A tin robot needs a small round ear on each side of its head: 20,000 ears a year.
- The head is a cylinder of 14.6 mm outside radius with a 0.25 mm wall, already lacquered. Each ear has a 2.9 mm round hole, square to the wall.
- The head is open at the top while the ears are fitted, so a tool can reach the inside of the wall.
- The ear may stand out up to 7.9 mm from the head, level with the torso's side.
- It must not fall out or rattle when fingers pull at it. It carries nothing else.
- It should catch the eye against the painted head.

An eyelet does this in one piece: it is pushed in from outside and its tail is flared inside, with no heat near the lacquer. Brass flares without cracking and gives the contrast without paint. At 20,000 a year it is headed from wire and pierced.

- The neck is 2.8 mm, for the 2.9 mm hole. The 2.3 mm bore leaves a 0.25 mm wall there, thin enough to flare to 3.5 mm.
- The grip between shoulder and flare is 0.36 mm, not 0.25. The head's inner wall curves inward by 1.75² / (2 × 14.35) = 0.11 mm at the flare's edge.
- The stem is 3.2 mm thick, so its shoulder cannot pass the hole.
- The ear stands out 6.2 mm and ends in a rounded rim, 5 mm across and 0.5 thick.

CAD program (build123d, mm):

```python
"""Ear."""

from build123d import *

EAR_L = 6.2
EAR_D = 3.2
EAR_BORE = 2.3
EAR_RIM_D = 5
EAR_RIM_T = 0.5
EAR_NECK_D = 2.8
EAR_GRIP = 0.36
EAR_FLARE = (3.5, 0.25)
EAR_DRAFT = 0.02


def outline(corners):
    """A face from corners (x, y) or (x, y, radius)."""
    with BuildSketch() as sketch:
        Polygon(*[c[:2] for c in corners], align=None)
        for x, y, radius in [c for c in corners if len(c) == 3 and c[2]]:
            fillet(sketch.vertices().sort_by_distance((x, y, 0))[0], radius)
    face = sketch.face()
    return face if face.normal_at().Z > 0 else -face


def ear_profile(flared=True):
    bore, neck, (flare_d, flare_t) = EAR_BORE / 2, EAR_NECK_D / 2, EAR_FLARE
    tail = EAR_GRIP + flare_t * ((flare_d / 2) ** 2 - bore**2) / (neck**2 - bore**2)
    end = [(neck, -EAR_GRIP), (flare_d / 2, -EAR_GRIP), (flare_d / 2, -EAR_GRIP - flare_t), (bore, -EAR_GRIP - flare_t)] if flared else [(neck, -tail), (bore, -tail)]
    return [(bore, EAR_L, 0.5), (EAR_RIM_D / 2, EAR_L, 0.24), (EAR_RIM_D / 2, EAR_L - EAR_RIM_T, 0.24), (EAR_D / 2, EAR_L - EAR_RIM_T - 0.1, 0.5), (EAR_D / 2 - EAR_DRAFT, 0), (neck, 0), *end]


flared = True

with BuildPart() as ear:
    revolve(Plane.XZ * outline(ear_profile(flared)), Axis.Z)

result = ear.part
```
